- Carries surplus kerosene from a pump's regulator back into the tank below, at almost no pressure.
- Heights are from the tank's inside floor.
- Upper end: a compression fitting for 1/4 inch (6.35 mm) tube, opening downward at 362 mm, with a socket 12 mm deep.
- Tank top: at 179 mm, straight below the fitting. A rubber bushing there has a 5.7 mm hole that grips the tube.
- Beside it, 12 mm away centre to centre, the suction tube runs down to a screen. The screen reaches from 3 to 30 mm and is 20 mm across at its foot.
- Returned fuel carries air, which should stay away from the screen.
- The pump is fitted after the tube, so the tube must first stand at least 12 mm low.
- 1,500 needed yearly.

Fitting and bushing are in line, so the tube needs no bend: it is a copper tube of 6.35 x 0.8 mm, sawn to 304 mm. Copper stands kerosene and takes a ferrule well.

The lower end is my choice. Run down to the floor, the tube would hit the screen's foot: the two radii add up to 13.2 mm and the centres are only 12 mm apart. I stop it 70 mm above the floor, 40 mm over the top of the screen, so that bubbles come out well above the intake. The same 70 mm gives room to push the tube down through its rubber while the pump goes in, then to draw it up the full 12 mm into the socket.

The price is that below about 40% full, the returning fuel falls through air and splashes a little.

The part in CadQuery (millimetres):

```python
"""Return line, upright, with its lower end at z = 0, which is 70 mm above the tank's inside floor.

The heights among the constants are from the ground; the tank's inside floor is at 197.2 there.
"""

import cadquery as cq

FLANGE_Z = 286
PAN_H = 90
AXIS_Z = 625
FITTING_L = 26
SOCKET = 12
LINE_D = 6.35
LINE_WALL = 0.8
LINE_GAP = 12
PORT_X = 1378
PUMP_W = 80
LINE_TOP = AXIS_Z - FITTING_L + SOCKET
PICKUP_Z = FLANGE_Z - PAN_H + 11
RETURN_LINE = [(PORT_X, -LINE_GAP / 2, LINE_TOP - PUMP_W / 2), (PORT_X, -LINE_GAP / 2, PICKUP_Z + 60)]
outside = LINE_D
bore = LINE_D - 2 * LINE_WALL
length = RETURN_LINE[0][2] - RETURN_LINE[1][2]

result = cq.Workplane("XY").circle(outside / 2).circle(bore / 2).extrude(length)
```
